This tray is the lower part of a toy quadcopter's slide-out battery, one per craft and 200,000 a year, handled by children and pulled out with a fingertip. From the bay's front stop, its midplane and the top of its two rails, the bay is 12.7 mm high and 29.2 mm wide; a spring latch rises to rail level at x 53.5 from a floor 1.1 mm below, and a 15 mm wide opening in that floor begins at x 59. It holds a 52 × 25 × 9 mm cell from x 16.9, stuck to its floor with tape, and a board with its underside at z 6.6 and 1.6 mm holes at x 13.5, y ±10.6; on the board are a power socket 8 mm wide at y −6 and a charging port needing 8.6 mm at y 6, both facing the front. A lid closes it at z 11.6, welded on by ultrasound; the weld leaves a bead 0.14 mm high between rim and lid.

Cell and board go in from above, so the case is an open ABS tray, 70.5 × 28.6 mm, with 1 mm walls and 0.6° of draft. It slides between the bay's guides with 0.3 mm on each side, and chamfered bottom edges help it find the rails.

Two posts carry the board at its holes, each with a 1.5 mm peg, and a cross rib supports it near the sockets, where plugging pushes on it. The front wall has two notches open to the rim, so socket and port drop in with the board and the mould needs no side cores.

Under the floor a tooth, 12 mm wide, hangs down to 0.1 mm above the bay's floor and catches behind the latch. All the flexing is left to the latch, so the case stays stiff. At the tail a 13 mm wide lip reaches down into the floor's opening, where a fingertip can pull it.

The model, in CadQuery:

```python
"""Battery case, in the craft's coordinates: the bay's front stop is at x -9.5, the top of its rails at z 20.1, and +x runs to the tail."""

import math
import cadquery as cq

DRAFT, RIB_DRAFT = 1.0, 0.6
WALL = 1
BELLY = 18
END_PLAY = 0.1
RIB = 1.2
THIN_BOARD = 0.8
BATTERY_X = (-9.5, 61)
BATTERY_HALF = 14.3
BATTERY_Z = (20.1, 32.7)
BATTERY_WALL = 1
CHARGE_X = (-8.2, 6.4)
CHARGE_Z = 26.7
CHARGE_PEGS = [(4, 10.6), (4, -10.6)]
SOCKET, SOCKET_Y, USB_Y, USB_WIDTH = (7, 8, 3.9), -6, 6, 8.6
LATCH_X = 44
LATCH_WIDTH = 14
LATCH_FLANK, LATCH_PRESS = 55, 0.05  # 0.87 of catch with the battery lifted to the top of the bay
BEAD = (0.7, 0.14)
FINGER_WIDTH = 15


def lean(height, draft=DRAFT):
    return abs(height) * math.tan(math.radians(draft))


def cone(at, d, z0, z1, draft=DRAFT):
    return cq.Solid.makeCone(d / 2, d / 2 - lean(z1 - z0, draft), abs(z1 - z0), cq.Vector(*at, z0), cq.Vector(0, 0, z1 - z0))


def frame(xs, ys, z, r=0, by=0):
    """A rectangle with corners of radius r, moved inward."""
    (x0, x1), (y0, y1) = xs, ys
    outline = cq.Sketch().rect(x1 - x0 - 2 * by, y1 - y0 - 2 * by)
    if r:
        outline = outline.vertices().fillet(r - by).reset()
    return outline.moved(cq.Location(cq.Vector((x0 + x1) / 2, (y0 + y1) / 2, z)))


def slab(xs, ys, z0, z1, r=0, draft=DRAFT):
    return (
        cq.Workplane("XY")
        .placeSketch(frame(xs, ys, z0, r), frame(xs, ys, z1, r, lean(z1 - z0, draft)))
        .loft(ruled=True)
    )


def block(xs, ys, z0, z1):
    return (
        cq.Workplane("XY", origin=(xs[0], ys[0], z0))
        .box(xs[1] - xs[0], ys[1] - ys[0], z1 - z0, centered=False)
    )


def span(size, middle=0):
    return middle - size / 2, middle + size / 2


def grown(limits, by):
    return limits[0] - by, limits[1] + by


def latch_tooth(x, base, tip, half):
    """A tooth across the battery's way with a 30 deg flank toward the tail and its holding flank toward the nose, as on the latch; the case's own tooth is turned half round."""
    height = abs(tip - base)
    return (
        cq.Workplane("XZ")
        .polyline([(x - lean(height, 90 - LATCH_FLANK), base), (x, tip), (x + 0.6, tip), (x + 0.6 + lean(height, 60), base)])
        .close()
        .extrude(half, both=True)
    )


BATTERY_SEAM, SOCKET_Z = BATTERY_Z[1] - BATTERY_WALL, CHARGE_Z + THIN_BOARD


def battery_skin(wall=0.0):
    return slab(grown(BATTERY_X, -wall), grown(span(2 * BATTERY_HALF), -wall), BATTERY_SEAM - BEAD[1] + 0.5 * bool(wall), BATTERY_Z[0] + wall, 1.5 - wall, RIB_DRAFT)


floor = BATTERY_Z[0] + BATTERY_WALL
case = battery_skin().faces("<Z").edges().chamfer(0.5).cut(battery_skin(BATTERY_WALL))

# For the power socket and a micro-USB B plug
for y, width in ((SOCKET_Y, SOCKET[1] + 0.2), (USB_Y, USB_WIDTH)):
    case = case.cut(slab(span(4, BATTERY_X[0]), span(width, y), SOCKET_Z - 0.2, BATTERY_Z[1], draft=-DRAFT))

# Posts and a rib under the board
for at in CHARGE_PEGS:
    post = cq.Workplane(obj=cone(at, 2.8, CHARGE_Z, floor, -RIB_DRAFT))
    case = case.union(post.union(cq.Workplane(obj=cone(at, 1.5, CHARGE_Z, SOCKET_Z + 0.6, 3))))
case = case.union(slab(span(RIB, CHARGE_X[0] + 2.6), span(2 * BATTERY_HALF - 1.2), CHARGE_Z, floor, draft=-RIB_DRAFT))

# The tooth that clicks past the latch, and the grip that a fingertip draws it out by
tip = BELLY + WALL + END_PLAY
tooth = latch_tooth(lean(BATTERY_Z[0] - 0.03 - tip, 90 - LATCH_FLANK) - LATCH_X - LATCH_PRESS, BATTERY_Z[0], tip, LATCH_WIDTH / 2 - 1)
case = case.union(tooth.rotate((0, 0, 0), (0, 0, 1), 180))
case = case.union(block((BATTERY_X[1] - 1.7, BATTERY_X[1] - 0.15), span(FINGER_WIDTH - 2), BELLY, BATTERY_Z[0] + 0.5))

result = case
```
